Where a servo's cable leaves its plastic case, splashes and grease must not pass, and a tug must not pull the seal out. 100,000 a year.

- Opening: 4.3 mm wide and 2.3 mm high, corners R0.3, in a wall 0.7 mm thick. Heights are from its lower edge.
- The case splits across the opening at height 1.7 mm. The seal is laid in before the halves close.
- Cable: three round cores of 1.2 mm, side by side and touching, centred at height 1.15 mm. They are threaded through before soldering.
- Inside, the floor is level with the opening's lower edge. A circuit board's edge stands 1 mm behind the wall. Against the wall, a screw boss stands on each side of the opening, with 4.9 mm between the two.
- Nothing may stand out beyond the wall.

The seal has to fill an opening formed by two case halves, so it is soft and slightly too large. NBR stands grease and is compression moulded.

A waist 0.4 mm thick fills the opening, with its outer face 0.3 mm inside the wall's. It is 4.54 × 2.54 mm, so the closing case squeezes it by 0.12 mm on each side. But rubber keeps its volume: the waist's section of 8.7 mm² must go into the 6.4 mm² that the opening leaves round the cores, so it grows thicker by over a third. A waist as thick as the wall would grow by up to 0.25 mm and stand out beyond it. This one reaches 0.54 mm when squeezed, and 0.68 mm if it is moulded 0.1 mm too thick. Behind it, a flange 0.8 mm thick laps the wall by 0.7 mm above and 0.25 mm at each side, which keeps it from being pulled out. It stops 0.2 mm short of the board.

Three holes of 1.05 mm grip the 1.2 mm cores by an eighth. A slit 0.4 mm high joins them where the cores touch, so a single blade in the mould forms the whole passage. The foot is flat and stands on the case floor.

CAD program (CadQuery, mm):

```python
"""Lead seal.

It stands on z = 0, which lies 0.12 below the opening's lower edge until the case squeezes it.
y = 0 is the wall's inner face, and +y points out of the case.
LOW_SEAM, NOTCH_TOP, REAR_FLOOR_Z and LEAD_Z are heights above the base of the case, 2.3 below that edge.
"""

from math import radians, tan
import cadquery as cq

LENGTH = 23
LOW_SEAM, TOP_SEAM = 4, 14
DRAFT = 0.6
NOTCH_W, NOTCH_TOP = 4.3, 4.6  # for the lead seal, across the lower seam
TRAY_L = 21.4
REAR_FLOOR_Z = 2.3
CORE_D = 1.2
LEAD_Z = (REAR_FLOOR_Z + NOTCH_TOP) / 2  # the middle of the opening's height
SEAL_FLANGE, SEAL_FLANGE_W, SEAL_LAP, SEAL_SQUEEZE = 0.8, 4.8, 0.7, 0.12
SEAL_RECESS = 0.3  # from the wall's outer face to the waist's: room for the rubber to grow when squeezed
SEAL_HOLE, SEAL_SLIT = 1.05, 0.4  # grips each core by an eighth
SLOPE = tan(radians(DRAFT))
LOW_INSET = (TOP_SEAM - LOW_SEAM) * SLOPE


def plate(y, thick, width, height):
    return (
        cq.Workplane("XY", origin=(0, y, 0))
        .box(width, thick, height, centered=(True, False, False))
        .faces(">Z")
        .edges("|Y")
        .fillet(0.4)
    )


def lead_slot():
    return (
        cq.Workplane("XZ", origin=(0, 0, LEAD_Z - REAR_FLOOR_Z + SEAL_SQUEEZE))
        .rect(2 * CORE_D, SEAL_SLIT)
        .extrude(2, both=True)
        .rarray(CORE_D, 1, 3, 1)
        .circle(SEAL_HOLE / 2)
        .extrude(2, both=True)
    )


waist, high = (LENGTH - TRAY_L) / 2 - LOW_INSET - SEAL_RECESS, NOTCH_TOP - REAR_FLOOR_Z
seal = (
    plate(0, waist, NOTCH_W + 2 * SEAL_SQUEEZE, high + 2 * SEAL_SQUEEZE)
    .union(plate(-SEAL_FLANGE, SEAL_FLANGE, SEAL_FLANGE_W, high + SEAL_SQUEEZE + SEAL_LAP))
    .cut(lead_slot())
)

result = seal
```
